The chest closes the front of a toy robot's torso and carries three gears that a child turns with a finger. It must go on without glue. Positions are from the middle plane (y) and the motor shaft's height (z), in mm. To grip, tabs and tenons are cut 0.08 over the 20, 5.5, 7.5 and 2.2 given here.

- Torso sides: 3 thick, centred at y ±12, with tabs 20 high at z 4.7 and 5.5 high at z 55.5.
- Top deck: tab 7.5 x 3 at y 0, z 95.3.
- Gear pegs: tenons 2.2 wide, 3 high, at (4.7, 72.8), (-8.6, 85.4) and (8.5, 88.6). The gears are 25, 17.8 and 13.8 across, and the chest should back them fully.
- Trim ribs, 3 thick, hook round both edges at z 36.3, 41.9 and 47.5. They need a seat at y ±15.4, ±15.7 and ±15.9.

The arms' pegs sweep past at y ±19.2, or at ±18.9 when an arm is pushed in flat against its spacers, and ±18.3 when a push on the hand tilts it. Loads are finger pushes. It is used indoors; 10,000 a year.

Gears and arm pegs set the width between them. The gears reach 17.5 mm from the middle, and the arm pegs pass at 19.2 mm. I make the plate 18.6 mm to each side at z 81, which backs the gears and clears the pegs by about 0.6 mm, or by about 0.3 mm when an arm is pushed in flat. It doesn't clear them when a push on the hand tilts the arm: the peg then reaches in to 18.3 mm and rubs on the plate's edge. The arm pegs must be cut 1 mm shorter at their inner ends, which hold nothing; a tilted arm's peg then passes at 19.3 mm and clears the plate by about 0.7 mm.

It is laser-cut from 3 mm birch plywood. The cut edges grip the tabs, and a new season's pattern needs no tool. Slots for the torso sides are 3.1 mm across the sheet and exactly 20 and 5.5 mm long, so slightly oversize tabs hold by their ends. The peg slots work the same way.

The flanks taper toward the waist, where notches 1.4 mm deep seat the ribs. Beside the long lower slots this taper leaves about 1.7 mm of wood at the narrowest point. That is the place to watch when a child presses the plate on. The corners are rounded. The vents, squares and star are cut-out patterns.

CAD program (CadQuery, mm):

```python
"""Chest, drawn flat: X is the brief's y, Y is its z, and the gears run on the -Z face."""

from math import cos, radians, sin
import cadquery as cq

T = 3  # birch plywood, sanded to within 0.05; each batch is gauged and T set to it, so that slots and stacks follow the sheet
SLOT = T + 0.1  # across a tab's thickness, which needn't grip
TAB = 7.5  # the usual tab's width
NOTCH = 1.4  # depth of the edge notches for the ribs
TORSO_W = 27
WALL_Y = (TORSO_W - T) / 2
DECK_Z = 95.3
CHEST_TABS = ((4.7, 20), (55.5, 5.5))  # height, width
CHEST_CHIN, CHEST_HIP, CHEST_WIDEST = -24.7, (14.6, -20.8), (18.6, 81)
CHEST_SHOULDER, CHEST_CROWN, CHEST_R = (15.7, 100.2), 102.7, 4
CHEST_VENTS, CHEST_VENT_W = ((-5.5, 10.5), (-11, 18.7), (-16.4, 22.5)), 2.2  # height, length
CHEST_SQUARES, CHEST_SQUARE = ((-10.7, 26.3), (10.7, 26.3), (0, 20.8), (0, 8.6)), 3.3
CHEST_STAR_Z, CHEST_STAR_R = 45.3, 3.4
RIB_Z = (47.5, 41.9, 36.3)
LARGE_GEAR_AT = (4.7, 72.8)
MIDDLE_MESH, SMALL_MESH = (18.3, 136.5), (16.2, 76.5)  # centre distance and direction from the large gear
PEG_TENON = 2.2


def polar(radius, angle, centre=(0, 0)):
    return (centre[0] + radius * cos(radians(angle)), centre[1] + radius * sin(radians(angle)))


def both_sides(points):
    """A half outline on +X, followed by its mirror image."""
    return [*points, *[(-x, y) for x, y in reversed(points)]]


def star(radius):
    points = [polar(radius * (0.4 if k % 2 else 1), 90 + 36 * k) for k in range(10)]
    return [*points, points[0]]


def chest_half_width(z):
    (y0, z0), (y1, z1) = CHEST_HIP, CHEST_WIDEST
    return y0 + (y1 - y0) * (z - z0) / (z1 - z0)


def notch_root(z):
    return round(chest_half_width(z) - NOTCH, 1)


GEAR_AT = {"large": LARGE_GEAR_AT, "middle": polar(*MIDDLE_MESH, LARGE_GEAR_AT), "small": polar(*SMALL_MESH, LARGE_GEAR_AT)}

hips, widest, shoulders = (both_sides([point]) for point in (CHEST_HIP, CHEST_WIDEST, CHEST_SHOULDER))

outline = cq.Sketch().arc(hips[0], (0, CHEST_CHIN), hips[1])
for hip, wide, shoulder in zip(hips, widest, shoulders):
    start, end = cq.Vector(*hip), cq.Vector(*wide)
    outline = outline.segment(hip, wide).edge(cq.Edge.makeTangentArc(end, end - start, cq.Vector(*shoulder)))
outline = (
    outline.arc(shoulders[0], (0, CHEST_CROWN), shoulders[1])
    .assemble()
    .reset()
    .vertices(">Y")  # shoulders
    .fillet(CHEST_R)
    .reset()
    .vertices("<Y")  # hips
    .fillet(CHEST_R / 2)
    .reset()
)

for z, width in CHEST_TABS:
    outline = outline.push([(-WALL_Y, z), (WALL_Y, z)]).rect(SLOT, width, mode="s").reset()
outline = (
    outline.push([(0, DECK_Z)])
    .rect(TAB, SLOT, mode="s")
    .reset()
    .push(both_sides([(notch_root(z) + NOTCH, z) for z in RIB_Z]))
    .rect(2 * NOTCH, SLOT, mode="s")
    .reset()
    .push(list(GEAR_AT.values()))
    .rect(PEG_TENON, SLOT, mode="s")
    .reset()
)
for z, length in CHEST_VENTS:
    outline = outline.push([(0, z)]).slot(length - CHEST_VENT_W, CHEST_VENT_W, mode="s").reset()
outline = (
    outline.push(list(CHEST_SQUARES))
    .rect(CHEST_SQUARE, CHEST_SQUARE, mode="s")
    .reset()
    .push([(0, CHEST_STAR_Z)])
    .polygon(star(CHEST_STAR_R), mode="s")
    .reset()
)

result = cq.Workplane("XY", origin=(0, 0, -T / 2)).placeSketch(outline).extrude(T)
```
